When a carriage comes home along its rail, something fixed must press the lever of its microswitch. Datum: the rail's side face, and the line of two M3 threads in it.

- At home the lever's tip touches 25 mm out from the rail and 24.4 above the line. The threads lie 11 and 23 mm from that contact plane, towards the travel.
- The trip point must be adjustable by at least 1 mm each way.
- In an overrun the carriage goes 2.6 mm further, and the switch must survive.
- Rollers pass over the threads: studs down to 6.1 above the line, rollers out to 14.8 mm. The carriage's body reaches out to 16.5 mm, and its plate is 31.5 above the line.
- The wall of a foot ends 5 mm below the line.
- Dry rooms, 400 a year.

The flag must stand still for the switch yet give way in an overrun, so it is a spring: 301 strip, 1 mm thick, laser cut and bent once. I estimate about 5 N/mm at the lever, to be tested. The bend has an inner radius of 4 mm and runs across the grain, because hard strip cracks in a tight one.

The foot lies on the rail, 31 long and 8 high, which clears the wall below by 1 mm. Its two slots let it slide 1.5 mm each way. From the bend a low arm reaches out, 2.1 mm under the roller studs. It starts to rise 16 mm from the rail, and its upright begins at 19 mm, outside the carriage's body.

The upright is 14 mm wide, so the lever's tip at 25 mm meets it well inside its edges. It ends 28.5 mm above the screws, 3 mm below the plate.

The part in CadQuery (millimetres):

```python
"""Home flag. Its foot lies on the rail's side, y = 0, and points to the switch; it is slid in its slots to set the trip point."""

import cadquery as cq

RAIL_W = 50
FLAG_T, FLAG_BEND, FLAG_L, FLAG_H, FLAG_Y, FLAG_TOP = 1, 4, 31, 8, (44, 58), 57
FLAG_Z, FLAG_HOLES, FLAG_SLOT = 28.5, (12, 24), 3  # it lies above the walls of a foot
BRACKET_R = 2
CLEAR = {3: 3.4, 4: 4.5, 5: 5.5}


def bent_angle(leg_a, leg_b, sheet, bend):
    """The section of a sheet bent square, with its outer corner at the origin."""
    outer = bend + sheet
    return (
        cq.Workplane("XY")
        .moveTo(leg_a, 0)
        .lineTo(outer, 0)
        .tangentArcPoint((0, -outer), relative=False)
        .lineTo(0, -leg_b)
        .lineTo(sheet, -leg_b)
        .lineTo(sheet, -outer)
        .tangentArcPoint((outer, -sheet), relative=False)
        .lineTo(leg_a, -sheet)
        .close()
    )


def flag_outline():
    """The flag's standing leg: y from the rail's side, z from its screws. The rollers pass over its lower arm."""
    near, far = (RAIL_W / 2 - y for y in FLAG_Y)
    top, low = FLAG_TOP - FLAG_Z, FLAG_H / 2
    return (
        cq.Workplane("YZ")
        .polyline([(0, -low), (0, low), (near + 3, low), (near, low + 6), (near, top), (far, top), (far, top - 12), (near - 3, -low)])
        .close()
    )


slots = (
    cq.Workplane("XZ")
    .pushPoints([(x, 0) for x in FLAG_HOLES])
    .slot2D(FLAG_SLOT + CLEAR[3], CLEAR[3])
    .extrude(FLAG_T)
)

flag = (
    flag_outline()
    .extrude(FLAG_L)
    .edges("|X and (not >Y)")
    .fillet(BRACKET_R)
    .intersect(bent_angle(FLAG_L, FLAG_Y[1], FLAG_T, FLAG_BEND).extrude(FLAG_TOP, both=True))
    .cut(slots)
)

result = flag
```
